Behind a welding lathe's beam sit a small servo motor and a circuit board, open to hands and spatter. They need a cover that comes off with ordinary hand tools.

Datum: x outward from the beam's back face, y from the drive plate's outer face, z from that plate's top edge, in mm.

1. The drive plate is 19 thick and reaches x 100 and z -101. Its top edge has M4 threads at x 17 and 77, y 9.5. Under it and the beam, at z -101, lies a column's head plate, which reaches x 109 and y 114.
2. The motor reaches x 70, y 167 and z -16.
3. The board lies on the beam's back as far as y 304.
4. A stay ends at x 100, y 311, z -21, with an M6 thread.
5. Cables leave downwards, and the motor needs air.
6. 12 a year.

Spatter and hands come from above and from the side, so two faces are enough. The column's head plate shuts the bottom as far as y 114; the 205 mm beyond it are open, and let cables out and air in. I laser-cut 1.52 mm S235 sheet and bend it once, with an inner radius equal to the thickness. That needs no welding.

The cover is 319 mm long, so it reaches past the board as well as the motor. The top leg rests on the drive plate's edge and stops 1 mm short of the beam. The side leg hangs 101.5 mm down and ends 1 mm above the column's head plate. It clears the motor by 30 mm, and the top clears it by 16 mm.

Two M4 screws hold the near end. Alone they would leave 300 mm of thin sheet free to rattle, so a third screw, M6, ties the far end to the stay.

CAD program (OpenSCAD, mm):

```openscad
// Motor cover, drawn in the machine's coordinates.
//
// From these, the brief's x is -318 - X, its y is Y - 380.95 and its z is Z - 56.

$fn = 96;

CLEARANCE = [[3, 3.4], [4, 4.5], [5, 5.5], [6, 6.6], [8, 9], [10, 11]];
T34 = 19.05;
THIN = 1.52;

BEAM_X = [-318, -245];
BEAM_Y = [400, 1560];
BEAM_Z = [-45, 69];
DRIVE_X = [-418, -196];
DRIVE_Y = [BEAM_Y[0] - T34, BEAM_Y[0]];
DRIVE_Z = [BEAM_Z[0], 56];
MOTOR_COVER_END = 700;
COVER_STAY = [BEAM_X[0], MOTOR_COVER_END - 8, 35];

eps = 0.01;

function arc(centre, r, from, to, steps = $fn / 4) =
    [for (i = [0:steps])
        let (a = from + (to - from) * i / steps)
        centre + r * [cos(a), sin(a)]];

// The hole that a screw passes through, upward from the underside of the sheet.
module clear(d) {
    translate([0, 0, -eps])
        cylinder(d = lookup(d, CLEARANCE), h = THIN + 2 * eps);
}

// A sheet bent once, with an inner radius of its thickness: its outer corner, and where its two legs end.
module angle_section(corner, ends, t) {
    centre = corner + [2 * t, -2 * t];
    polygon(concat(
        [[corner[0], ends[1]]],
        arc(centre, 2 * t, 180, 90),
        [[ends[0], corner[1]], [ends[0], corner[1] - t]],
        arc(centre, t, 90, 180),
        [[corner[0] + t, ends[1]]]
    ));
}

difference() {
    translate([0, MOTOR_COVER_END, 0])
        rotate([90, 0, 0])
            linear_extrude(MOTOR_COVER_END - DRIVE_Y[0])
                angle_section(
                    [DRIVE_X[0] - THIN, DRIVE_Z[1] + THIN],
                    [BEAM_X[0] - 1, DRIVE_Z[0] + 1],
                    THIN
                );

    // Motor cover screws
    for (x = [-395, -335])
        translate([x, (DRIVE_Y[0] + DRIVE_Y[1]) / 2, DRIVE_Z[1]])
            clear(4);

    // Cover stay screw
    translate([DRIVE_X[0] - THIN, COVER_STAY[1], COVER_STAY[2]])
        rotate([0, 90, 0])
            clear(6);
}
```
